Three motor leads, each 1.8 mm across, run along the top of every quadcopter arm, under the propeller. Cover them, so that grass and a bent blade cannot catch them, and so that the pilot can still see a damaged lead.

Measured along the arm from the motor's axis: the motor's base ends at 12.5 mm and the frame's deck begins at 73.8 mm. The leads need some free length at both ends to turn. The arm's top is flat and 8.8 mm wide at its narrowest. It may not be drilled.

There is no load beyond light knocks. Four go on each craft, 8,000 a year, and pilots will want spares cheaply.

The same section all the way along means a profile: clear polycarbonate, extruded and sawn to length. It needs no mould, and the leads stay in view.

The section is a closed tunnel 9.5 mm wide and 4 mm high with 0.8 mm walls. Inside it is 7.9 mm wide and 2.4 mm high, so three leads side by side, 5.4 mm together, lie flat with room to thread them.

The floor is flat for adhesive tape, since the arm may not be drilled. Its lower corners are rounded by 0.4 mm, which leaves 8.7 mm of flat, just within the arm's narrowest 8.8 mm. The upper corners slope in so that grass slides over.

At 50 mm long it fills most of the 61 mm between deck and motor. The other 11 mm lets the leads turn at the ends.

The model, in build123d:

```python
"""Wire cover. x = 0 is its deck end, 70.5 mm from the motor's axis, and x runs toward the motor; z = 0 is the arm's top."""

import math
from build123d import *

def flip_x(corners):
    return [(-x, y, *rest) for x, y, *rest in reversed(corners)]


def whole(half):
    return half + flip_x([c for c in half if c[0]])


def rounded(corners):
    """The closed wire through the corners, each rounded to its radius."""
    points, edges, spans = [Vector(*c[:2]) for c in corners], [], []
    for k, corner in enumerate(corners):
        point, radius = points[k], corner[2] if len(corner) > 2 else 0
        back, ahead = (points[k - 1] - point).normalized(), (points[(k + 1) % len(points)] - point).normalized()
        half = math.radians(back.get_angle(ahead)) / 2
        spans.append((point + back * (radius / math.tan(half)), point + ahead * (radius / math.tan(half))))
        if radius:
            edges.append(Edge.make_three_point_arc(spans[k][0], point + (back + ahead).normalized() * (radius / math.sin(half) - radius), spans[k][1]))
    return Wire(edges + [Edge.make_line(spans[k - 1][1], spans[k][0]) for k in range(len(spans))])


def profiles(outlines, plane=Plane.XY):
    with BuildSketch(plane) as sketch:
        add([Face(rounded(corners)) for corners in outlines])
    return sketch.sketch


def profile(corners, plane=Plane.XY):
    return profiles([corners], plane)


COVER_L = 50
COVER_WALL = 0.8
COVER_SECTION = whole([(4.75, 0, 0.4), (4.75, 2.6, 1), (3.4, 4, 1)])
COVER_BORE = whole([(3.95, COVER_WALL, 0.4), (3.95, 2.3, 0.4), (3.05, 4 - COVER_WALL, 0.4)])

with BuildPart() as cover:
    extrude(profile(COVER_SECTION, Plane.YZ), amount=COVER_L)
    extrude(profile(COVER_BORE, Plane.YZ), amount=COVER_L, mode=Mode.SUBTRACT)

result = cover.part
```
